- One of two finger catches that hold the bottom lid of a pool robot. It swings 20 degrees, flat under the lid, into a window of the chassis wall.
- Datum: the lower end of the lid's pivot boss, z = 0, z up. The boss is 7.8 mm across. The pocket's roof is at z 4.5 and reaches almost to the wall.
- A 12 mm washer, screwed to the boss, closes it from below. A wave spring 16 mm across, 0.7 mm high when fitted, goes under the roof.
- With x along the wall, its inner face is 16 mm from the pivot and 3 mm thick. The window runs from x 23.5 to 51.5, z 0 to 4.8.
- Two 3 mm stop pins stand 18 mm out, 7.5 mm either side of the arm's centreline at each end of the swing.
- Load: 75 N, half the filled bag.
- Wet fingers, no tools.
- 16,000 a year.

The catch turns on plastic under a spring, so I mould it in acetal, which slides without grease. It is 3.8 mm thick, what the pocket leaves beside the spring.

The arm is 12 mm wide, to fit between the stops, and its round tip ends 52 mm from the pivot. Turned 20 degrees, it passes right through the 3 mm wall. The hub is 18 mm across, so the spring sits fully on it, and its 8.1 mm hole turns freely on the boss. Fillets of 12 mm lead the hub into the arm.

Under load the wall pushes the arm up. After 0.7 mm it meets the roof, which backs it almost to the wall. The 75 N then crosses mainly in shear, at about 1 MPa over a section some 23 mm long.

A rib 6 mm deep and 30 mm long underneath gives a wet finger something to push, and stiffens the arm beside the hub.

CAD program (OpenSCAD, mm):

```openscad
/* Lid catch. */

$fn = 96;

CATCH_L = 46;
CATCH_W = 12;
CATCH_T = 3.8;
eps = 0.01;

// A rib down along z, narrowing from root to tip, with its root sunk by eps.
module slab(length, width, r, root, tip, draft = 0.6) {
    hull()
        for (x = [-1, 1] * (length / 2 - r), y = [-1, 1] * (width / 2 - r))
            translate([x, y, tip]) {
                cylinder(h = root - tip, r1 = r - (root - tip) * tan(draft), r2 = r);
                translate([0, 0, root - tip])
                    cylinder(h = eps, r = r);
            }
}

module outline() {
    difference() {
        offset(r = -12) offset(delta = 12) {
            circle(9);
            hull()
                for (x = [0, CATCH_L])
                    translate([x, 0])
                        circle(d = CATCH_W);
        }
        circle(4.05);
    }
}

union() {
    linear_extrude(CATCH_T)
        outline();
    translate([22, 0, 0])                   // finger rib, which also stiffens the neck
        slab(30, 2.2, 1, 0, -6, 2);
}
```
